- Last gear of a toy's wheel drive; it turns the axle and keeps it in place sideways.
- Datum: the axle's axis, and x along it from the gearbox's middle plane.
- Driving pinion, in PA6: 8 teeth, module 0.5, 20°, shifted out by 0.3 module, x -0.9 to 2.9, axis 9.5 mm away. The reduction is 3.75.
- On the pinion's shaft, a wheel of 7.35 mm radius fills x 2.9 to 5.0.
- Another wheel, 6.55 mm in radius with its axis 12.2 mm away, fills x -4.05 to -1.7.
- The gearbox's end faces stand at x ±5.3.
- Its boss for the pinion's pin, 4.2 mm across and on the pinion's axis, reaches in from the negative side to x -1.0.
- Axle: 2 mm steel, knurled in the middle.
- Torque: 15 N mm running, 90 N mm when the motor stalls.
- Light grease, indoor use.
- 400,000 a year.

A reduction of 3.75 from 8 teeth makes 30 teeth. They are shifted in by 0.3 module to match the pinion, which keeps the centre distance at 9.5 mm. Stall puts 90 / 7.5 = 12 N on a tooth. The inward shift leaves a tooth 0.76 mm thick at its root. With the force at the tip, 1.04 mm out, and a face of 2.9 mm, that is 6 × 12 × 1.04 / (2.9 × 0.76²), roughly 45 MPa. Acetal yields at about 65 MPa, so it stands a stall, and it runs well against a PA6 pinion.

The neighbours set where the teeth can lie. From x -0.5 to 2.4 they clear one wheel by 1.2 mm, the other by 0.5 mm and the boss for the pinion's pin by 0.5 mm. The hub has to pass under the 7.35 mm wheel, so it is 3.9 mm across, which leaves 0.2 mm.

The hub runs from x -5.2 to 5.2, 0.1 mm short of each end face, and so holds the axle sideways without rings or washers. Its bore is 1.94 mm and is pressed over the knurl. The gear is moulded along its axis, with a pin gate on the disc's face at x -0.5, 4 mm from the axis and away from the teeth. Its stub touches nothing there; on the hub's end it would stand in the 0.1 mm gap.

The part in FreeCAD (millimetres):

```python
"""Output gear. Its axis is z here: z in this program is x in the brief, from the same middle plane."""

import math
import FreeCAD as App
import Part
from FreeCAD import Vector

PRESS = 0.06
MODULE = 0.5
OUTPUT_TEETH = 30
SHIFT = 0.3
BACKLASH = 0.1
AXLE_D = 2
HUB_X = 5.2


def tan(degrees):
    return math.tan(math.radians(degrees))


def polar(radius, degrees):
    return radius * math.cos(math.radians(degrees)), radius * math.sin(math.radians(degrees))


def teeth(count, z0, z1):
    """Involute teeth, 20 degrees, one of them on +x. Wheels are shifted in."""
    shift = -SHIFT
    pitch = MODULE * count / 2
    base = pitch * math.cos(math.radians(20))
    root = pitch + MODULE * (shift - 1.25)
    tip = pitch + MODULE * (1 + shift)
    thickness = MODULE * (math.pi / 2 + 2 * shift * tan(20)) - BACKLASH / 2

    def involute(r):
        angle = math.acos(base / r)
        return math.degrees(math.tan(angle) - angle)

    def half(r):
        return math.degrees(thickness / 2 / pitch) + involute(pitch) - involute(max(r, base))

    def spot(k, r, way):
        return Vector(*polar(r, k * 360 / count + way * half(r)), z0)

    middle = (base + tip) / 2
    edges = []
    for k in range(count):
        edges += [
            Part.LineSegment(spot(k, root, -1), spot(k, base, -1)).toShape(),
            Part.Arc(spot(k, base, -1), spot(k, middle, -1), spot(k, tip, -1)).toShape(),
            Part.LineSegment(spot(k, tip, -1), spot(k, tip, 1)).toShape(),
            Part.Arc(spot(k, tip, 1), spot(k, middle, 1), spot(k, base, 1)).toShape(),
            Part.LineSegment(spot(k, base, 1), spot(k, root, 1)).toShape(),
            Part.LineSegment(spot(k, root, 1), spot((k + 1) % count, root, -1)).toShape(),
        ]
    return Part.Face(Part.Wire(edges)).extrude(Vector(0, 0, z1 - z0))


hub = Part.makeCylinder(3.9 / 2, 2 * HUB_X, Vector(0, 0, -HUB_X))
gear = teeth(OUTPUT_TEETH, -0.5, 2.4).fuse(hub).removeSplitter()
gear = gear.cut(Part.makeCylinder((AXLE_D - PRESS) / 2, 12, Vector(0, 0, -6)))

result = gear
Part.show(result)
```
